Job: hold a rear wheel's axle between the lower suspension arm and the upper link of a 1/10 scale truck.

Datum: the axle's centre line, directly above the lower hinge; x runs outward, z up.
- Two ball bearings 5 x 11 x 4 mm, their outer faces at x = -4 and 9.5 mm.
- Lower hinge: a 3 mm steel pin along the truck at x = 0, z = -14 mm, in a gap of 14.4 mm between the arm's lugs.
- Upper link: an M3 screw along the truck at x = -7, z = 24 mm. The link's ball bears 4.5 mm ahead of the axle, on the left and on the right wheel.
- Landing on one wheel: 112 N upward at x = 11.5 mm.
- One design should serve both sides.
- 100,000 a year, in grit and water.

If the part is the same in front and behind, it fits the other wheel when turned round. So both bosses are centred on the axle, and the link's boss is 9 mm long, with a face at 4.5 mm each way.

The landing load stands 11.5 mm outside the hinge, and the link holds it over a height of 38 mm: 112 x 11.5 / 38 = 34 N. The web up to the link is 4.4 mm thick and 8 mm wide. Where it leaves the hub it sees 34 x 16.5 = 560 N mm, about 22 MPa. PA6 with 30% glass carries that and keeps the bearings in line.

The hub is 15 mm across, which leaves 2 mm of wall round the bearings. Their seats are 10.95 mm, a light press, with a shoulder between them. The hinge boss is 14 mm long, so it has 0.2 mm at each lug. The mould parts through the axle, and side cores form the seats.

The model, in OpenSCAD:

```openscad
// Axle carrier.

$fn = 96;

DRAFT = 0.6;
PILOT = 2.55;
PIN_HOLE = 3.15;
BEARING_W = 4;
SEAT = 10.95;
HUB_OUT = -7;
HUB_IN = -20.5;
HUB_D = 15;
FORK = 7;
LINK_BOSS = 4.5;
CARRIER_DROP = 14;
R_SEAT = 16.5;
R_LINK_OUT = [-7, 24];
eps = 0.01;

// Two circles and the tangents between them.
module lever(a, b, r, width) {
    rotate([90, 0, 0])
        linear_extrude(width, center = true)
            hull() {
                translate(a) circle(r);
                translate(b) circle(r);
            }
}

// A hole that is cored from both ends, d across in its middle.
module bore(at, depth, d) {
    half = depth / 2;
    mouth = d / 2 + half * tan(DRAFT);
    translate(at)
        rotate([90, 0, 0])
            rotate_extrude()
                polygon([
                    [0, -half - eps], [mouth, -half - eps], [mouth, -half],
                    [d / 2, 0],
                    [mouth, half], [mouth, half + eps], [0, half + eps]
                ]);
}

// The seats of a wheel's two bearings, on the x axis; x is where the wheel seats
// on its axle, and HUB_IN and HUB_OUT are measured outward from there.
module bearing_seats(x) {
    translate([x, 0, 0])
        rotate([0, 90, 0]) {
            translate([0, 0, HUB_IN]) cylinder(d = 9, h = HUB_OUT - HUB_IN);
            translate([0, 0, HUB_IN - eps]) cylinder(d = SEAT, h = BEARING_W + eps);
            translate([0, 0, HUB_OUT - BEARING_W]) cylinder(d = SEAT, h = BEARING_W + eps);
        }
}

module hub() {
    translate([R_SEAT + HUB_IN, 0, 0])
        rotate([0, 90, 0])
            cylinder(d = HUB_D, h = HUB_OUT - HUB_IN);
}

module drop() {
    translate([0, 0, -CARRIER_DROP / 2])
        cube([4.4, 11, CARRIER_DROP], center = true);
}

module pin_boss() {
    translate([0, 0, -CARRIER_DROP])
        rotate([90, 0, 0])
            cylinder(d = 8, h = 2 * FORK, center = true);
}

module link_boss() {
    translate([R_LINK_OUT[0], 0, R_LINK_OUT[1]])
        rotate([90, 0, 0])
            cylinder(d = 7.5, h = 2 * LINK_BOSS, center = true);
}

module link_hole() {
    translate([R_LINK_OUT[0], 0, R_LINK_OUT[1]])
        rotate([90, 0, 0])
            cylinder(d = PILOT, h = 2 * (LINK_BOSS + eps), center = true);
}

module carrier() {
    difference() {
        union() {
            hub();
            drop();
            lever([1, 4], R_LINK_OUT, 2.2, 8);
            pin_boss();
            link_boss();
        }
        bearing_seats(R_SEAT);
        bore([0, 0, -CARRIER_DROP], 2 * FORK, PIN_HOLE);
        link_hole();
    }
}

carrier();
```
